This member joins a drone's body to the crossbar that carries its two rear motors. Measure forward from the crossbar's centreline.

Flat plates grip it above and below, 12 mm apart. Their M3 bolts stand upright at 14.2 and 28.4 mm at the rear, and at 137.6 and 156.6 mm at the body. Two landing legs bear on its sides, also 12 mm apart, with level M3 bolts at 44.4 and 117.4 mm. The crossbar's front face is at 6 mm; a circuit board begins at 170 mm.

The motors lift with 12 N together at the crossbar. If only one pulls, its 6 N acts 128 mm to the side. A hard landing pushes up with 80 N at the rear leg bolt. Use is dry. Quantity: 100 a year.

Plates and legs bear on four faces, all 12 mm apart, so a 12 mm square section fits without clamps. It must also resist twisting, which calls for a closed tube. I take 12 x 12 x 1 mm in 6063-T6, sawn and drilled.

One motor pulling alone twists it with 6 x 128 = 770 N mm, only about 3 MPa of shear. Landing governs bending: 80 N acts 93 mm from the nearer body bolt. With that bolt's holes taken out, the section modulus is about 110 mm³, so the stress is 68 MPa, well within this alloy.

The tube is 152 mm long, from 9.4 to 161.4 mm. That leaves 4.8 mm beyond the last bolt at each end, 3.4 mm to the crossbar, and room before the circuit board. Four 3.2 mm holes run upright and two run across.

The model, in CadQuery:

```python
"""Tail boom. Along x, which points forward; the crossbar's centreline is at x = -219."""

import cadquery as cq

TUBE, TUBE_WALL, TUBE_CORNER = 12, 1, 1.2
M3_HOLE = 3.2
BOLT_PITCH = 19
END_MARGIN = 4.8  # from the last bolt to the end of a plate or tube
AXIS_Z = 105
TAIL_Y = -219
BOOM_BOLTS = (-62.4, -62.4 - BOLT_PITCH)
T_PITCH = 14.2
T_BOLTS = [(0, 2 * T_PITCH), (0, T_PITCH), (0, 0), (-T_PITCH, 0), (T_PITCH, 0)]
BOOM_FRONT, BOOM_REAR = BOOM_BOLTS[0] + END_MARGIN, TAIL_Y + T_PITCH - END_MARGIN
REAR_LEG_BOLTS = [(11, AXIS_Z), (11, 12), (84, AXIS_Z)]
REAR_LEG_Y = TAIL_Y + 2 * T_PITCH + END_MARGIN + 0.2
BOOM_UPRIGHT_BOLTS = [*BOOM_BOLTS, *(TAIL_Y + y for _, y in T_BOLTS[:2])]
BOOM_CROSS_BOLTS = [REAR_LEG_Y + s for s, z in REAR_LEG_BOLTS if z == AXIS_Z]


def rounded_bar(size, corner):
    return (
        cq.Workplane("YZ")
        .workplane(offset=BOOM_REAR)
        .rect(size, size)
        .extrude(BOOM_FRONT - BOOM_REAR)
        .edges("|X")
        .fillet(corner)
    )


def bolt_holes(plane, bolts):
    return (
        cq.Workplane(plane)
        .pushPoints([(u, 0) for u in bolts])
        .circle(M3_HOLE / 2)
        .extrude(TUBE, both=True)
    )


result = (
    rounded_bar(TUBE, TUBE_CORNER)
    .cut(rounded_bar(TUBE - 2 * TUBE_WALL, TUBE_CORNER - TUBE_WALL))
    .cut(bolt_holes("XY", BOOM_UPRIGHT_BOLTS))
    .cut(bolt_holes("XZ", BOOM_CROSS_BOLTS))
)
```
